Between the two cabinet tiers of a delivery robot runs a glowing band that shows guests and staff what it is doing, and 1,000 bands are needed a year. It surrounds the lower tier's roof, a 3 mm plate of 403 x 453 mm with 59.5 mm corners and slightly crowned sides, whose raw edge it should hide; the upper tier's trim has its flat underside 16.5 mm above the plate's top, from 8.5 to 18.5 mm inside the plate's edge, and the LED strip is stuck to it from 12.2 mm inwards. Door leaves end 4.5 mm below the plate's top and stand 8.5 mm outside its edge, and spacers carry the upper tier, so the band bears no weight. On the plate lie the heads of two hinge pins, 10 mm across and 2 mm high, 184 mm to either side of its middle and 188 mm ahead of it; they end 2.3 mm from the plate's edge.

The band has to spread the light of single LEDs, so it is opal polycarbonate, moulded as one closed ring with no joint to show as a dark line.

It needs no screws. A small ledge rests 1.6 mm deep on the roof plate, the top edge meets the trim's underside, and the tiers trap it when they are stacked.

Below the ledge a foot 3 mm high hangs over the plate's edge and covers just its thickness, which leaves 1.5 mm to the doors. About 0.6 mm of room round the plate lets the ring drop on easily. The hinge pins' heads at the front corners limit the ledge's depth: 2.1 mm deep, it would clear them by only 0.2 mm, and a ring that sits a little aside or has shrunk a little more would land on them and stand 2 mm too high. At 1.6 mm the heads have 0.7 mm of room, so the foot meets the plate's edge before the ledge meets a head.

From there the wall leans inward by 33 degrees on its way up to the trim. It so joins the wide roof to the narrower trim, faces slightly upward to people standing near, and leaves the mould without side cores. It is 1.7 mm thick just above the ledge and 2.5 mm at the top, and the strip shines from inside, close behind its top edge.

The model, in CadQuery:

```python
"""Waist light. Heights count from the lower edge of the lower tier's doors, so the roof plate's top lies at 290.5; offsets count from the doors' outer faces, so the plate's edge lies at -8.5."""

import math
import cadquery as cq

HALF_W, HALF_D = 210, 235
CORNER_R, SIDE_R = 68, 2500
CORNER_Y = HALF_D - CORNER_R
SIDE_TURN = math.asin(CORNER_Y / (SIDE_R - CORNER_R))  # where a side runs into its corner
CORNER_X = HALF_W - SIDE_R + (SIDE_R - CORNER_R) * math.cos(SIDE_TURN)
WAIST_PROFILE = [(-6, 287.5), (-6.05, 290.8), (-8.5, 293.5), (-17.3, 307), (-20.3, 307), (-10.2, 293), (-10.1, 290.5), (-8, 290.5), (-7.9, 287.5)]  # the ledge's inner face, from -10.1 to -10.2, clears the hinge pins' heads


def outline(offset, z=0.0):
    """The plan, grown by offset, at height z."""
    r = CORNER_R + offset

    def corner(sx, sy, share):
        turn = SIDE_TURN + share * (math.pi / 2 - SIDE_TURN)
        return (sx * (CORNER_X + r * math.cos(turn)), sy * (CORNER_Y + r * math.sin(turn)))

    plan = cq.Workplane("XY", origin=(0, 0, z)).moveTo(*corner(1, -1, 0))
    for s in (1, -1):
        plan = (
            plan.threePointArc((s * (HALF_W + offset), 0), corner(s, s, 0))
            .threePointArc(corner(s, s, 0.5), corner(s, s, 1))
            .lineTo(*corner(-s, s, 1))
            .threePointArc(corner(-s, s, 0.5), corner(-s, s, 0))
        )
    return plan.close().val()


def block(profile):
    """A solid filling the plan through the profile's offsets and heights."""
    return cq.Workplane(obj=cq.Solid.makeLoft([outline(*row) for row in profile], True))


outside = block(WAIST_PROFILE[:4])
above_ledge = block(WAIST_PROFILE[4:7])
below_ledge = block(WAIST_PROFILE[7:])

result = outside.cut(above_ledge).cut(below_ledge)
```
